Twelve punch carriers slide vertically in 33 mm bores in the upper turret of a hand-operated press. Behind each we need a radial slider that lifts the carrier by a ramp after its stroke, holds it there and stops it turning.

Radii are from the turret's axis. The carrier's near side is at 116.5 mm. Its ramp is a groove with a round floor of 6 mm radius, 30° from vertical, and is deepest at 128 mm. The slider's guide is a 12 mm bore that ends in a shoulder at 86 mm. Through the shoulder a spring, 8.4 mm across, pushes outward with 52 to 87 N.

A slot in the turret's top, 10 mm wide, opens into the guide from 90.8 to 111.8 mm; its floor is 2 mm above the guide's axis. From there a user must draw the slider clear of the carrier with a hex key. It must stay captive with the carrier out, yet be replaceable through the carrier's bore.

Make 2,400 a year, for a dusty shop.

The slider is a round pin, 11.9 mm across, which runs freely in the 12 mm guide. Its hemispherical nose fits the ramp's round floor, so it lifts the carrier and also keys it.

Length follows from the shoulder: 86 + 30 = 116 mm, so a 30 mm pin drawn fully back clears the carrier by 0.5 mm. It also fits into the 33 mm carrier bore, the way out for replacement.

An M5 thread crosses it 21 mm behind the tip. A cap screw there gives the key its grip and keeps the pin captive: with the tip at 128 mm, the 8.5 mm head ends at 111.3 mm, just short of the slot's end. The head sits on a flat 4 mm above the axis. The flat is 8.8 mm wide, enough for the whole head, and keeps it 2 mm off the slot's floor.

I turn it from 16MnCr5, mill the flat, and case-harden only the nose, which rubs on the ramp at every stroke. The tapped end stays soft and tough.

The part in FreeCAD (millimetres):

```python
"""Carrier wedge. The origin lies at its tip; Z runs back toward the turret's axis, and X points up. A key in its screw draws it back for a change of tool; without the screw it comes out through the carrier's bore."""

import FreeCAD as App
import Part
from FreeCAD import Vector
import math

WEDGE_D = 12
WEDGE_L = 30
WEDGE_PLAY = 0.1
WEDGE_SCREW = (5, 8)
WEDGE_SCREW_Z = 21
WEDGE_FLAT = 4
WEDGE_SLOT_W = 10
X = Vector(1, 0, 0)


def wedge_blank():
    r = (WEDGE_D - WEDGE_PLAY) / 2
    a = math.radians(45)
    tip = Part.Arc(
        Vector(0, 0, 0),
        Vector(r * math.sin(a), 0, r * (1 - math.cos(a))),
        Vector(r, 0, r),
    ).toShape()
    sides = Part.makePolygon([
        Vector(r, 0, r),
        Vector(r, 0, WEDGE_L - 0.3),
        Vector(r - 0.3, 0, WEDGE_L),
        Vector(0, 0, WEDGE_L),
        Vector(0, 0, 0),
    ])
    profile = Part.Face(Part.Wire([tip] + sides.Edges))
    return profile.revolve(Vector(0, 0, 0), Vector(0, 0, 1), 360)


r = WEDGE_D / 2
slot = Part.makeBox(
    2 * r, WEDGE_D, WEDGE_SLOT_W,
    Vector(WEDGE_FLAT, -WEDGE_D / 2, WEDGE_SCREW_Z - WEDGE_SLOT_W / 2),
)
screw_hole = Part.makeCylinder(WEDGE_SCREW[0] / 2, WEDGE_D, Vector(-r, 0, WEDGE_SCREW_Z), X)
wedge = wedge_blank().cut(slot).cut(screw_hole)

result = wedge
Part.show(result)
```
